A concave grating in a scanning monochromator swings through 51 degrees on a 6 mm thick arm, and this vertical shaft, 1,200 a year, joins the arm's reamed 6 mm hole to two ball bearings of 6 x 19 x 6 mm, whose inner rings are 10.2 mm across. Measured from the upper bearing's top face, the arm's underside lies at +2.5 mm, the lower bearing's underside at -21 mm and a fixed plate at -31.5 mm; an M6 lock nut and a spring washer, 0.5 mm when pressed, go between the last two. Arm and grating weigh about 0.2 kg and hang up to 34 mm to one side, the drive adds up to 7 N sideways, and any play or slip shows as an error in wavelength.

Play matters here, not strength. The hung weight gives 2 N x 34 mm = 68 N mm, which is only 3 MPa in a 6 mm shaft and about 4.5 N on each of two bearings 15 mm apart. The bearings' bore therefore sets the diameter.

I turn it from 303 stainless, which cuts cleanly and needs no plating that would alter the fits. The upper seat is 6.006 mm and presses into its bearing. The lower is 5.99 mm, so that inner ring can slide and the spring washer pushes the play out of both bearings.

A 9 mm collar, 2.5 mm thick, sets the arm's height and touches only the upper inner ring. Above it, a 6.02 mm seat presses into the arm's 6 mm hole and can't slip. The M6 thread ends in a 4.6 mm groove below the lower bearing, and the shaft's foot stays 1.5 mm above the plate.

CAD program (build123d, mm):

```python
"""Spindle, upright as fitted; z = 0 is the fixed plate's top, and the upper bearing's top face lies at z = 31.5."""

from build123d import *

BOSS_H = 30
FLANGE_T = 1.5
ARM_Z = 34
ARM_T = 6
SPINDLE_Z, SPINDLE_RELIEF, SPINDLE_SEAT = (1.5, ARM_Z + ARM_T - 0.2), (8.5, 10), 25


def outline(points):
    """A polygon; a third number rounds that corner."""
    with BuildSketch() as s:
        with BuildLine():
            Polyline(*(p[:2] for p in points), close=True)
        make_face()
        for u, v, radius in (p for p in points if len(p) == 3):
            fillet(s.vertices().sort_by_distance((u, v, 0))[0], radius)
    return s.sketch


def turn(profile, places=((0, 0, 0),), mode=Mode.ADD):
    """A profile of (radius, z), revolved about z at each place."""
    solid = Solid.revolve((Plane.XZ.location * outline(profile)).face(), 360, Axis.Z)
    with Locations(*places):
        add(solid, mode=mode)


(low, top), (a, b), collar = SPINDLE_Z, SPINDLE_RELIEF, BOSS_H + FLANGE_T
with BuildPart() as p:  # the upper bearing's seat is k5; the lower slides under its preload washer
    turn([(0, low), (2.3, low), (3, low + 0.7), (3, a), (2.3, a), (2.3, b), (2.995, b), (2.995, SPINDLE_SEAT - 1), (3.003, SPINDLE_SEAT), (3.003, collar),
          (4.5, collar), (4.5, ARM_Z), (3.01, ARM_Z), (3.01, top - 0.5), (2.7, top), (0, top)])

result = p.part
```
